This is the threaded body of a slot nut for aluminium profile frames. Heights run from the underside of the slot's lips towards its floor, lengths along the slot from the screw's axis.

- Slot: mouth 8.2 mm wide, lips 4.5 mm thick; behind them 20 mm wide and 7.75 mm deep, narrowing at 45 degrees to a floor 8.5 mm wide. The body enters through the mouth anywhere and must not turn with the screw.
- Screw: M8 x 1.25, from the mouth; 5,000 N working pull, 15,600 N when tightened.
- Ball: 5 mm, axis at 10.5 mm, centre at height 5.7 mm at rest. It slides 1.6 mm inward, goes in from the floor side and must never drop out.
- Spring under the ball: 4.8 mm outside, foot at height 0.2 mm, 8 N.
- Length: 25 mm at most, with one end within 8 mm of the screw's axis.
- Damp indoor air, bare hands.
- 500,000 a year.

To carry the screw's pull, the body must be wider than the mouth it enters, so it goes in edge first and rolls upright. Its height of 7.2 mm passes the 8.2 mm mouth; its width of 12.9 mm then bears under both lips. The bell-shaped back, with a 4.8 mm crest radius and 52 degree flanks, suits the narrowing slot.

One section all along suits cold-drawn C45 bar, and the volume pays for the die. Strips are countersunk and pocketed in a row, parted, then drilled and tapped from the front. Zinc plating resists rust.

A step 7.8 mm wide and 0.6 mm high sits in the mouth and stops turning. The thread is 6.5 mm from one end, and the body is 22 mm long.

The pocket is 5.1 mm wide, for a sliding ball, with a flat floor 0.8 mm thick under the spring. Once the ball is in, a punch sinks a ring round the pocket and closes a rim over it. The steel stays unhardened for this.

The part in CadQuery (millimetres):

```python
"""Body. The body once the punch has sunk a ring round the pocket and closed the rim over the ball.

It lies on the step's front, back up, and starts at x = 0: the underside of the slot's lips is at z = 0.6, the screw's axis at x = 6.5.
"""

from math import cos, radians, sqrt, tan
import cadquery as cq

LENGTH = 22
WIDTH = 12.9
HEIGHT = 7.2
CREST_R = 4.8
FLANK_ANGLE = 52  # to the front
LAND_R = 1
EDGE_R = 0.4
STEP_W = 7.8
STEP_H = 0.6
STEP_R = 0.2
THREAD_X = 6.5
THREAD_D = 8
SINK_D = 12  # on the crest
SINK_ANGLE = 118
BALL_X = 17
BALL_D = 5
STAND_OUT = 1.6  # above the crest; the floor of slot I8 presses it in by 0.45
POCKET_D = 5.1
FLOOR = 0.8  # under the pocket
DENT_D = 6.6  # on the crest
DENT_DEPTH = 0.25
DENT_TAPER = 18
RIM_D = 5.4  # the punch's bore
RIM_SADDLE_R = 6.5  # the rim is level with the crest, and is squeezed up by 0.2 on the flanks
LIP_ANGLE = 15  # from the pocket's wall into the ball's seat
WIRE = 0.45
SPRING_D = 4.8
BALL_Z = HEIGHT + STAND_OUT - BALL_D / 2
SEAT_Z = BALL_Z + WIRE / 2 - sqrt((BALL_D + WIRE) ** 2 - (SPRING_D - WIRE) ** 2) / 2  # the ball lies in the round end coil
APEX_Z = HEIGHT - CREST_R + CREST_R / cos(radians(FLANK_ANGLE))
LAND_Z = APEX_Z - WIDTH / 2 * tan(radians(FLANK_ANGLE))


def make_blank():
    """The body as drilled, tapped and cut off, with its pocket still open."""
    side = [(STEP_W / 2, 0, STEP_R), (STEP_W / 2, STEP_H, STEP_R), (WIDTH / 2, STEP_H, EDGE_R), (WIDTH / 2, LAND_Z, LAND_R)]
    corners = [*side, (0, APEX_Z, CREST_R), *[(-y, z, radius) for y, z, radius in reversed(side)]]
    blank = cq.Workplane("YZ").polyline([(y, z) for y, z, _ in corners]).close().extrude(LENGTH)
    for y, z, radius in corners:
        blank = blank.edges("|X").edges(cq.selectors.NearestToPointSelector((LENGTH / 2, y, z))).fillet(radius)
    return (
        blank.copyWorkplane(cq.Workplane("XY", origin=(0, 0, HEIGHT)))
        .pushPoints([(THREAD_X, 0)])
        .cskHole(THREAD_D, SINK_D, SINK_ANGLE)
        .pushPoints([(BALL_X, 0)])
        .hole(POCKET_D, HEIGHT - FLOOR)
    )


through_ball = cq.Workplane("XZ", origin=(BALL_X, 0, 0))
taper = (HEIGHT - SEAT_Z) * tan(radians(DENT_TAPER))
lean = (HEIGHT - BALL_Z) * tan(radians(LIP_ANGLE))
dent = (
    through_ball
    .polyline([(0, SEAT_Z), (DENT_D / 2 - taper, SEAT_Z), (DENT_D / 2, HEIGHT), (0, HEIGHT)])
    .close()
    .revolve(360, (0, 0, 0), (0, 1, 0))
    .cut(cq.Workplane("YZ").center(0, HEIGHT - DENT_DEPTH - CREST_R).circle(CREST_R).extrude(LENGTH))
)
rim = (
    cq.Workplane("XZ", origin=(BALL_X, 0, 0))
    .polyline([(POCKET_D / 2, SEAT_Z), (RIM_D / 2, SEAT_Z), (RIM_D / 2, HEIGHT),
               (POCKET_D / 2 - lean, HEIGHT), (POCKET_D / 2, BALL_Z)])
    .close()
    .revolve(360, (0, 0, 0), (0, 1, 0))
    .cut(cq.Workplane("XY", origin=(BALL_X, 0, BALL_Z)).sphere(BALL_D / 2))
    .intersect(cq.Workplane("YZ").center(0, HEIGHT - RIM_SADDLE_R).circle(RIM_SADDLE_R).extrude(LENGTH))
)
body = make_blank().cut(dent).union(rim)

result = body
```
